Links and push rods hang from lugs under a robot's lift frame, and this pin joins each of them, 6,000 a year. Going inward from the outer face of the link, it passes 12 mm of link with a 16 mm dry bush, a 1 mm bush flange and 0.2 mm of play, then a 16 mm thick lug with a 16 mm bore; 8.8 mm is free beyond. It can be reached only from outside, while the frame rests roughly in place, and an M6 screw with a 4 mm dog point comes down from above into the middle of the lug to lock it. The link loads it across with up to 3.4 kN.

With no access behind the lug, a clip there is out. The pin has a 20 mm head outside and a neck for the dog point, 4.15 mm wide and 13 mm in diameter, in the middle of the lug.

The bores won't be in line when it is pushed in. A 6 mm nose, tapering by 2.5 mm in radius, finds the lug and draws it over.

The neck is the weak section. Even if the lug gave no support before the neck's far edge, 3.4 kN × 17.3 mm on a 13 mm section is 273 MPa, which C45 bears.

It is turned from bar, then hardened and ground, because the bush needs a smooth, hard surface. The diameter is 15.97 mm, so it slides through the 16 mm lug by hand. A shallow relief under the head lets it sit flat.

The model, in CadQuery:

```python
"""Frame pin. z runs inward from the underside of its head, which lies 0.2 mm outside the link's outer face."""

import cadquery as cq

pin_d = 16
bush_flange = 1
pin_play = 0.03
end_play = 0.2
pin_head = 3
lead_in = 0.5
block_t = 16
pin_nose = (6, 2.5)
pin_neck = 1.5
pin_neck_w = 4.15
link_t = 12
sides = (-1, 1)
link_grip = block_t + link_t + bush_flange + 2 * end_play


def turned(points):
    """A profile of (radius, z) revolved about the z axis."""
    return cq.Workplane("XZ").polyline(points).close().revolve(360, (0, 0), (0, 1))


def necked_end(r, d, z, lug_end=None):
    """A neck for a dog point in the middle of a lug, the last unless another is named, and a long nose that draws the bores into line."""
    a, b = ((lug_end or z) - (block_t - e * pin_neck_w) / 2 for e in sides)
    return [(r, a), (d / 2 - pin_neck, a), (d / 2 - pin_neck, b), (r, b), (r, z), (r - pin_nose[1], z + pin_nose[0]), (0, z + pin_nose[0])]


r, head = (pin_d - pin_play) / 2, pin_d / 2 + 2
relief = [(r - 0.3, 0), (r - 0.3, 1.6), (r, 1.6)]

result = turned([(0, -pin_head), (head - lead_in, -pin_head), (head, lead_in - pin_head), (head, 0), *relief, *necked_end(r, pin_d, link_grip)])
```
